Inside a crawler's camera head, this plate parts the electronics room behind from the gear room in front, and carries the drive that rolls the camera. The datum is the roll axis at the plate's rear face. Behind it mount a slip ring, 12.5 in body, with three M2.5 screws on an 18 circle; a 16 mm gearmotor 26 above the axis, with a 6 mm boss and M2 threads 6 to either side; and a circuit board on M2.5 standoffs 17.5 to each side. Two sensor boards, 10 x 7 x 1 with a 3 x 3 chip that sits 1.5 from the board's middle, toward the roll axis, and reaches 2.2 from the board's back, must read a ring magnet of 14 mm radius, 7 ahead, a quarter turn apart. Lamp leads pass in 7 mm bushes at 17 across and 31 up and down. Housings 70 wide seal on both faces; M3 screws sit at 30 x 21 and 30.3 x 35.5, and 3 mm dowels at two opposite corners, 30 x 28.5. The gear mesh pushes with up to 52 N. 300 a year.

Everything on this plate must line up with the roll axis, so its through holes are milled in one set-up in a 6061-T6 blank. It is 70 x 82 and 5.5 thick. Both faces are flat, because the sealing cords of the two housings press on them.

The thickness leaves 1.5 mm to the magnet. The sensors lie in wells 12.7 across and 4.3 deep from the back, at 16 mm radius. A 4.5 mm hole in each well's floor lets the chip come flush with the front, near the magnet, while 1.2 mm of plate still holds the sensor's board.

The motor's two M2 screw heads are sunk 2.3 from the front, so that they clear the gears, and 3.2 remains to clamp on. The slip ring's and the board's holes are tapped through, as are those for the rear housing's M3 screws. The front housing's M3 screws pass through 3.4 mm holes.

The model, in build123d:

```python
"""Middle plate. X runs forward along the roll axis and Z up; the rear face, the brief's datum, lies at x = 22."""

import math
from functools import cache
from build123d import *

RIGHT, LEFT = -1, 1
SIDES = (RIGHT, LEFT)
X = Vector(1, 0, 0)
Y = Vector(0, 1, 0)
CLEAR = {2: 2.4, 2.5: 2.9, 3: 3.4, 4: 4.5, 6: 6.6}
LEAD_IN = 0.5
LIFT_Y = 35
CASE_X = (-8, 22)
CASE_SCREWS = [(sy * 30, sz * 21) for sy in SIDES for sz in SIDES]
PLATE_X, PLATE_Z, PLATE_CORNER = 27.5, 41, 4
PLATE_SCREWS = [(sy * 30.3, sz * 35.5) for sy in SIDES for sz in SIDES]
PLATE_DOWELS = [(-30, -28.5), (30, 28.5)]
DOWEL = (3, 10)
LAMP_WAYS, LEAD_BUSH = [(sy * 17, sz * 31) for sy in SIDES for sz in SIDES], (5, 7, 6.5, 9, 1)  # one for each lamp, behind it and nearer the roll axis, far from the gears
BOARD_POSTS = [(-17.5, 0), (17.5, 0)]
CHIP_OFFSET = 1.5
SENSOR_WELL = (12.7, 4.3)
SENSOR_HOLE = 4.5
ROLL_SENSOR_R, ROLL_SENSOR_ANGLES = 16, (135, 45)  # two chips, a quarter turn apart over the magnet's rim, read its axial field of 64 mT as sine and cosine
HEAD_M = 0.8
PINION_Z = 17
ROLL_Z = 48
ROLL_MOTOR_Z = HEAD_M * (PINION_Z + ROLL_Z) / 2
MINI_BOSS = (6, 1.5)
MINI_HOLES = 6
SLIP_D = 12.5
SLIP_PCD = 18


def polar(radius, count, start=0):
    return [(radius * math.cos(a), radius * math.sin(a)) for a in (math.radians(start + 360 * k / count) for k in range(count))]


def spun(profile):
    """A solid of revolution about Z through (radius, z) points."""
    return Solid.revolve(Face(Wire.make_polygon([(r, 0, z) for r, z in profile])), 360, Axis.Z)


def sink(points, way, profile):
    with Locations(*[Plane(origin=p, z_dir=way).location for p in points]):
        add(spun([(0, 0), *profile, *([(0, profile[-1][1])] if profile[-1][0] else [])]), mode=Mode.SUBTRACT)


def bore(points, way, *steps, lead=0):
    """Flat-bottomed holes of (diameter, depth) steps, with a lead-in at the mouth."""
    profile, top = [(steps[0][0] / 2 + lead, 0)] if lead else [], lead
    for d, depth in steps:
        profile, top = profile + [(d / 2, top), (d / 2, depth)], depth
    sink(points, way, profile)


@cache
def panel(x0, x1, half, radius):
    with BuildSketch() as outline:
        with Locations(((x0 + x1) / 2, 0)):
            RectangleRounded(x1 - x0, 2 * half, radius)
    return outline.sketch


SLIP_SCREWS = polar(SLIP_PCD / 2, 3, 90)


def at_roll_sensors(radius):
    return [polar(radius, 1, angle)[0] for angle in ROLL_SENSOR_ANGLES]


def mini_motor_seat(centre, inward, across, depth):
    """Pilot bore and two sunk screw holes for a 16 mm gearmotor, whose face lies depth behind centre."""
    bore([centre], inward, (MINI_BOSS[0] + 0.1, depth))
    bore([Vector(centre) + side * MINI_HOLES * across for side in SIDES], inward, (4.2, depth - 3.2), (CLEAR[2], depth))


back, thick = CASE_X[1], PLATE_X - CASE_X[1]
with BuildPart() as plate:
    extrude(Plane.YZ.offset(back) * panel(-LIFT_Y, LIFT_Y, PLATE_Z, PLATE_CORNER), amount=thick, dir=X)
    chamfer(plate.edges().group_by(Axis.X)[0] + plate.edges().group_by(Axis.X)[-1], LEAD_IN)
    for places, d in (([(0, 0)], SLIP_D + 0.1), (SLIP_SCREWS + BOARD_POSTS, 2.5), (CASE_SCREWS, 3), (PLATE_SCREWS, CLEAR[3]), (PLATE_DOWELS, DOWEL[0] + 0.1),
                      (LAMP_WAYS, LEAD_BUSH[1]), (at_roll_sensors(ROLL_SENSOR_R - CHIP_OFFSET), SENSOR_HOLE)):
        bore([(back, y, z) for y, z in places], X, (d, thick))
    bore([(back, y, z) for y, z in at_roll_sensors(ROLL_SENSOR_R)], X, SENSOR_WELL)
    mini_motor_seat((PLATE_X, 0, ROLL_MOTOR_Z), -X, Y, thick)

result = plate.part
```
